A robot's greeting arm is a hollow ABS moulding with a 2.5 mm wall. Visitors pull on it, and this part brings that load into the steel shoulder shaft.

- Datum: the shoulder axis, x along the arm, in mm.
- The shaft's end face is 40 across, with four M4 threads on a 30 circle, the first at 45° to x, and a 9 bore. It comes through the moulding's round floor and ends flush with the inside.
- The floor is 125 across inside. Six M3 screws come through it from outside, on a 104 circle, the first on x.
- Two screw wells, about 11 across, stand on the floor at (10, ±48).
- A lamp's lead leaves the bore through a rubber sleeve that needs a 12 hole.
- Load: 100 N, 380 from the axis, pulling the arm sideways, parallel to the shoulder axis.
- 1,000 a year.

If the shaft were screwed straight to the moulding, 38 N m would go through 2.5 mm of ABS round a 40 mm hub. A disc moves the joint out to the rim, where six screws share it on a 104 mm circle, and the shaft clamps metal only.

The disc is 116 mm across and laser cut from 5 mm aluminium 5052-H32. Half of the 38 N m passes on each side of the hub. If only a strip as wide as the hub works, that is 19,000 / (40 × 5² / 6) = 114 MPa, against a yield of about 190. At 3 mm it would be over 300.

The thickness also gives the M3 threads ten turns, so there are no loose nuts inside the arm. Two notches, 13 mm wide and open to the rim, let the disc drop past the screw wells. The middle has a 12 mm hole for the lead's sleeve and four 4.5 mm holes for the shaft's screws.

The part in OpenSCAD (millimetres):

```openscad
// Arm plate.

$fn = 96;

CLEAR_4 = 4.5;  // clearance hole
ARM_SCREWS = [[10, 48], [10, -48]];  // the moulding's screws: x, y; their wells stand on the floor
ARM_PLATE_D = 116;
ARM_PLATE_T = 5;
ARM_PLATE_HOLES = circle_of(104, 6, 0);
SHAFT_BORE = 9;
HUB_HOLES = circle_of(30);

// Evenly spaced points on a pitch circle.
function circle_of(diameter, count = 4, start = 45) =
    [for (k = [0 : count - 1])
        diameter / 2 * [cos(start + 360 * k / count), sin(start + 360 * k / count)]];

module holes(points, diameter) {
    for (p = points)
        translate(p)
            circle(d = diameter);
}

module rounded_rectangle(width, height, radius, x = 0, y = 0) {
    translate([x, y])
        offset(r = radius)
            square([width - 2 * radius, height - 2 * radius], center = true);
}

// Leads the arm's loads from the rim of its round floor into the shaft.
module arm_plate() {
    linear_extrude(height = ARM_PLATE_T)
        difference() {
            circle(d = ARM_PLATE_D, $fn = 192);
            for (p = ARM_SCREWS)
                rounded_rectangle(13, 33, 6, p[0], p[1] + sign(p[1]) * 10);
            holes(ARM_PLATE_HOLES, 3);
            holes(HUB_HOLES, CLEAR_4);
            holes([[0, 0]], SHAFT_BORE + 3);
        }
}

arm_plate();
```
